Tubes and leads leave a picker's swinging head through a 28 mm corrugated conduit, and this part holds the conduit's gland. It mounts on the rear face of the head's bracket, on M5 threads 90 and 106 mm to the side of the swing axis and 36 mm above it. The gland has a 28 mm thread, a 36 mm hexagon and a 34 mm lock nut. Its seat is centred 140 mm to the side, 63 mm above the axis and 25 mm behind that face, and the conduit must leave forward and outward, 53 degrees off the beam's direction. It tugs with perhaps 20 N as the head swings. When the head swings 90 degrees to this side, the part passes close to the column and its air filter. The column's side is then 38 mm from the swing axis, and its front is about 8 mm behind the bracket's face where the screws pass. We need 300 a year.

One fold gives the conduit its direction. A 3 mm sheet lies on the bracket's face under two M5 button screws, whose low heads help it past the column's front, and turns up by 53 degrees. The heads reach 5.8 mm from the face, where those of cap screws would reach 8 mm.

The gland's hexagon is 41.6 mm over its corners, so the folded flange is 44 mm wide. The 28.5 mm hole is centred 28 mm from the end of the bend, which leaves about 7 mm between the hexagon's corners and the bend. The flange ends 24 mm beyond the hole's centre.

A 20 N tug at the gland's end, 41 mm out, puts at most 20 x (41 + 28) = 1.4 N m on the fold. Its section of 44 x 3² / 6 = 66 mm³ then sees 21 MPa.

Stainless 304 is laser-cut, tumbled, folded and left bare, so there is no paint for the lock nut to crack.

The model, in FreeCAD:

```python
"""Conduit bracket. From the swing axis, at the face it mounts on, x runs to the side, y up and z to the rear."""

import FreeCAD as App
import Part
from FreeCAD import Vector

Z = Vector(0, 0, 1)
CLEAR = {3: 3.4, 4: 4.5, 5: 5.5, 6: 6.6, 8: 9}
CONDUIT_SCREWS = [(90, 36), (106, 36)]
CONDUIT_THREAD = 28
CONDUIT_FOLD, CONDUIT_TURN, CONDUIT_Z, CONDUIT_OUT, CONDUIT_T = 118, 53, (41, 85), 28, 3


def hole(shape, d, spots, way, depth):
    """Holes from the spots along way."""
    return shape.cut([Part.makeCylinder(d / 2, depth, at, way) for at in spots])


def outline(points, t):
    """A plate from corners (a, b) or (a, b, radius)."""
    corners = [Vector(p[0], p[1], 0) for p in points]
    plate = Part.Face(Part.makePolygon(corners + corners[:1])).extrude(Z * t)
    for p in points:
        if len(p) > 2:
            middle = Vector(p[0], p[1], t / 2)
            plate = plate.makeFillet(p[2], [e for e in plate.Edges if e.CenterOfMass.distanceToPoint(middle) < 0.01])
    return plate


def flange_plane(t, fold):
    """The underside of a flange: x along the fold from its end, y outward. The inside radius is t."""
    p, q, _, angle = fold
    back = (Vector(*p) - Vector(*q)).normalize()
    centre = Vector(*q, 2 * t)
    turn = App.Rotation(back, angle)
    flat = App.Rotation(back, Z.cross(back), Z, "ZXY")
    return App.Placement(centre + turn.multVec(Vector(*q, 0) - centre), turn * flat)


def bend_up(shape, t, folds):
    """Flanges (from, to, straight length, angle) on a blank that lies to the left of each fold."""
    for fold in folds:
        p, q, length, angle = fold
        back = Vector(*p) - Vector(*q)
        edge = Part.Face(Part.makePolygon([Vector(*p, 0), Vector(*q, 0), Vector(*q, t), Vector(*p, t), Vector(*p, 0)]))
        bend = edge.revolve(Vector(*q, 2 * t), back, angle)
        flange = Part.makeBox(back.Length, length, t)
        flange.Placement = flange_plane(t, fold)
        shape = shape.fuse([bend, flange]).removeSplitter()
    return shape


CONDUIT_FOLDS = [((CONDUIT_FOLD, CONDUIT_Z[0]), (CONDUIT_FOLD, CONDUIT_Z[1]), CONDUIT_OUT + 24, CONDUIT_TURN)]
CONDUIT_SEAT = flange_plane(CONDUIT_T, CONDUIT_FOLDS[0]) * App.Placement(
    Vector((CONDUIT_Z[1] - CONDUIT_Z[0]) / 2, CONDUIT_OUT, 0), App.Rotation()
)

corners = [(82, 27, 3), (112, 27, 3), (CONDUIT_FOLD, CONDUIT_Z[0]), (CONDUIT_FOLD, CONDUIT_Z[1]), (104, CONDUIT_Z[1], 5), (82, 44, 5)]
part = outline(corners, CONDUIT_T)
part = bend_up(part, CONDUIT_T, CONDUIT_FOLDS)
part = hole(part, CLEAR[5], [Vector(y, z, 0) for y, z in CONDUIT_SCREWS], Z, CONDUIT_T)
part = hole(part, CONDUIT_THREAD + 0.5, [CONDUIT_SEAT.Base], CONDUIT_SEAT.Rotation.multVec(Z), CONDUIT_T)

result = part
Part.show(result)
```
